The deck is the fixed top of a laser analyser, under its lid; users change filters through it. In mm, from the cabinet's centre: x right, y back, z above the bench.

- Panels: faces x ±288, y ±203; tops z 326.5. At the bay the front one ends at x 43 and the right one at y 8.5, with top corners of radius 10.
- Round an open bay at front right (walls at x 68 and y -15), radius 160 about (114, -29), it hides a hood's rim at z 270; pillars end at z 272.
- M4 threads at z 342: (30, -189), (-274, -70), (-274, 10), (274, 30), (±231, 189), (±274, 112).
- Filter housing: x 126 to 231, y ±87, without its front left 54 x 31; top z 338.
- Laser cover: top z 336.
- Lid: from z 345.5. Its M4 hinge screws (x ±47.5, ±72.5, ±167.5, ±192.5, z 332.7) enter steel behind the deck.
- Seven lights shine through the curve at z 291.5, about 4° apart, the middle one 50° forward of x.
- Someone may lean on it with 50 N. A steel prop at x 10 to 50, y -13 reaches z 338.5.
- 400 yearly; hard tools only below 250 mm.

At about 580 x 410 mm the deck is far beyond the limit for hard tools, so it is pressure-formed from PC-ABS sheet, then routed and drilled. The hollow tool shapes the visible side. The walls have 1° of draft, so that it releases, and the top edge a 4 mm radius.

Most of the rim is a band 18 mm high that ends 0.5 mm above the panels. Round the bay it runs down to z 256, which covers the hood's rim by 14 mm.

The skin is 3 mm. The filter opening clears the housing by 1 mm all round, in a dish 3 mm deep. A larger dish on the left has its underside at z 339. That is 0.5 mm above the steel prop, so a leaning hand soon bears on steel, and 3 mm above the laser cover.

Eight 4.5 mm holes in the top meet the threads below. Eight more in the rear skirt let the hinge screws through to steel, so the plastic holds no hinge thread. Seven 7 mm holes pass the lights.

CAD program (FreeCAD, mm):

```python
"""Deck."""

from math import atan2, radians, tan

import FreeCAD as App
import Part
from FreeCAD import Vector

X_AXIS = Vector(1, 0, 0)
UP = Vector(0, 0, 1)
CLEAR = {3: 3.4, 4: 4.5}

SIDE, FACE, CORNER_R = 290, 205, 50  # half width, half depth
WALL, GAP, DRAFT = 3, 0.5, 1
STEP, STEP_R, FASCIA_R = 16, 8, 160  # bevel of the pillars, and the curved corner between them
BAY_X, BAY_Y = 68, -15
FASCIA_AT = (SIDE - STEP - FASCIA_R, STEP + FASCIA_R - FACE)
FASCIA_Z = 256
PILLAR_TOP = 272
BAND_Z = 327
DECK_TOP = 345
HEIGHT = 402
LID_Z = DECK_TOP + GAP
DECK_DISHES, DISH_DEPTH = [(-110, 105, -150, 60), (124, 164, -150, -84)], 3
PANEL_IN, PANEL_R = 2, 10
PANEL_X = SIDE - PANEL_IN
PANEL_Y = FACE - PANEL_IN
FRONT_END = 43
RIGHT_START = 8
STATUS_ANGLE = -50
STATUS_Z = (276, 307)


def lean(z):
    """How far the draft has moved the wall of deck and lid inward at height z."""
    return (z - PILLAR_TOP) * tan(radians(DRAFT))


def pos(x, y, z):
    return App.Placement(Vector(x, y, z), App.Rotation())


def turn(axis, angle):
    return App.Placement(Vector(), App.Rotation(axis, angle))


def on_fascia(angle, z):
    """A place on the curved corner: z points out, y up."""
    return (pos(*FASCIA_AT, PILLAR_TOP) * turn(UP, angle + 90) * pos(0, -FASCIA_R, 0)
            * turn(X_AXIS, 90 - DRAFT) * pos(0, z - PILLAR_TOP, 0))


BLOCK_REACH = 11
FIX_X, FIX_Y = PANEL_X - WALL - BLOCK_REACH, PANEL_Y - WALL - BLOCK_REACH
FIX_AT = {"front": [(30, -FIX_Y), (-FIX_X, -70)], "left": [(-FIX_X, 10), (-231, FIX_Y)], "right": [(FIX_X, 30), (231, FIX_Y)]}
DECK_SCREWS = [pos(x, y, DECK_TOP) for pair in FIX_AT.values() for x, y in pair]
HINGES = [pos(x, FACE - lean(LID_Z - GAP / 2), LID_Z - GAP / 2) * turn(X_AXIS, DRAFT - 90) * turn(UP, 180) for x in (-180, -60, 60, 180)]
HINGE_T = 5
HINGE_PITCH = 25
HINGE_HOLES = [pos(x * HINGE_PITCH / 2, -HINGE_PITCH / 2, HINGE_T) for x in (-1, 1)]
HINGE_SCREWS = [hinge * hole for hinge in HINGES for hole in HINGE_HOLES]  # in the deck
STAY_Y = 112
STAY_SCREWS = [pos(side * FIX_X, STAY_Y, DECK_TOP) for side in (-1, 1)]
FILTER_X = (126, 231)
FILTER_Y = (-87, 87)
FILTER_STEP = (180, -56)


def drill(places, d, depth):
    """Cylinders that go down from their places."""
    return [Part.makeCylinder(d / 2, depth, place.Base, place.Rotation.multVec(-UP)) for place in places]


def block(x0, x1, y0, y1, z0, z1):
    return Part.makeBox(x1 - x0, y1 - y0, z1 - z0, Vector(x0, y0, z0))


def rounded(corners, inward, z):
    """A wire at height z through corners (x, y, radius), anticlockwise, moved inward."""
    arcs = []
    for i, (x, y, r) in enumerate(corners):
        before, after = corners[i - 1], corners[(i + 1) % len(corners)]
        u = Vector(x - before[0], y - before[1], 0).normalize()
        v = Vector(after[0] - x, after[1] - y, 0).normalize()
        nu, nv = Vector(-u.y, u.x, 0), Vector(-v.y, v.x, 0)
        angle = atan2(u.cross(v).z, u.dot(v))
        side = 1 if angle > 0 else -1  # -1 at a hollow corner
        radius = r - side * inward
        corner = Vector(x, y, z) + (nu + nv) * (inward / (1 + nu.dot(nv)))
        reach = radius * tan(abs(angle) / 2)
        start, end = corner - u * reach, corner + v * reach
        centre = start + nu * (side * radius)
        middle = centre + (corner - centre).normalize() * radius
        arcs.append((start, middle, end))
    edges = []
    for i, (start, middle, end) in enumerate(arcs):
        edges.append(Part.LineSegment(arcs[i - 1][2], start).toShape())
        edges.append(Part.Arc(start, middle, end).toShape())
    return Part.Wire(edges)


def oblong(x0, x1, y0, y1, r):
    return [(x0, y0, r), (x1, y0, r), (x1, y1, r), (x0, y1, r)]


def prism(corners, inward, z0, z1, draft=0, edge=0):
    """The outline, drawn at z0, carried up or down to z1; it narrows by the draft, and its far edge is rounded."""
    outline = rounded(corners, inward, z0)
    if draft:
        far_outline = rounded(corners, inward + abs(z1 - z0) * tan(radians(draft)), z1)
        body = Part.makeLoft([outline, far_outline], True, True)
    else:
        body = Part.Face(outline).extrude(Vector(0, 0, z1 - z0))
    if edge:
        body = body.makeFillet(edge, [e for e in body.Edges if abs(e.CenterOfMass.z - z1) < 1e-4])
    return body


# The cabinet's plan
CABINET = [(-SIDE, -FACE, CORNER_R), (BAY_X - STEP, -FACE, STEP_R), (BAY_X, STEP - FACE, STEP_R), (SIDE - STEP, STEP - FACE, FASCIA_R),
           (SIDE - STEP, BAY_Y, STEP_R), (SIDE, BAY_Y + STEP, STEP_R), (SIDE, FACE, CORNER_R), (-SIDE, FACE, CORNER_R)]


def filter_plan(r=8):
    (x0, x1), (y0, y1), (x, y) = FILTER_X, FILTER_Y, FILTER_STEP
    return [(x0, y, r), (x, y, r), (x, y0, r), (x1, y0, r), (x1, y1, r), (x0, y1, r)]


def deck_form(t):
    """The deck's outside or inside as formed, before its skirt is trimmed."""
    form = prism(CABINET, lean(FASCIA_Z) + t, FASCIA_Z, DECK_TOP - t, DRAFT, 4 - t)
    for dish, inward in [*[(oblong(*size, 12), 0) for size in DECK_DISHES], (filter_plan(14), -11)]:
        form = form.cut(prism(dish, inward - 0.35 * t, DECK_TOP + 1 - t, DECK_TOP - DISH_DEPTH - t, 55, 1 + t))
    return form


SKIRT_ENDS, FASCIA_ENDS, SEAM_Z = (FRONT_END + GAP, RIGHT_START), (BAY_X + 1, BAY_Y - 1), PILLAR_TOP + GAP  # x at the front, y at the right

far = 2 * SIDE
deck = deck_form(0).cut(deck_form(WALL))

front_trim = prism(oblong(-far, SKIRT_ENDS[0], 0, BAND_Z, PANEL_R), 0, -far, far)
front_trim = front_trim.rotated(Vector(), X_AXIS, 90)
deck = deck.cut(front_trim)
right_trim = prism(oblong(SKIRT_ENDS[1], far, 0, BAND_Z, PANEL_R), 0, -far, far)
right_trim = right_trim.rotated(Vector(), X_AXIS, 90).rotated(Vector(), UP, 90)
deck = deck.cut(right_trim)
deck = deck.cut(block(-far, FASCIA_ENDS[0], -far, far, 0, SEAM_Z))
deck = deck.cut(block(-far, far, FASCIA_ENDS[1], far, 0, SEAM_Z))

deck = deck.cut(prism(filter_plan(), -1, BAND_Z, HEIGHT))
holes = drill([*DECK_SCREWS, *STAY_SCREWS], CLEAR[4], WALL)
holes += drill(HINGE_SCREWS, CLEAR[4], 10)
holes += drill([on_fascia(STATUS_ANGLE + 4 * i, sum(STATUS_Z) / 2) * pos(0, 0, 1) for i in range(-3, 4)], 7, 6)  # for the status lights
deck = deck.cut(holes)

result = deck.removeSplitter()
Part.show(result)
```
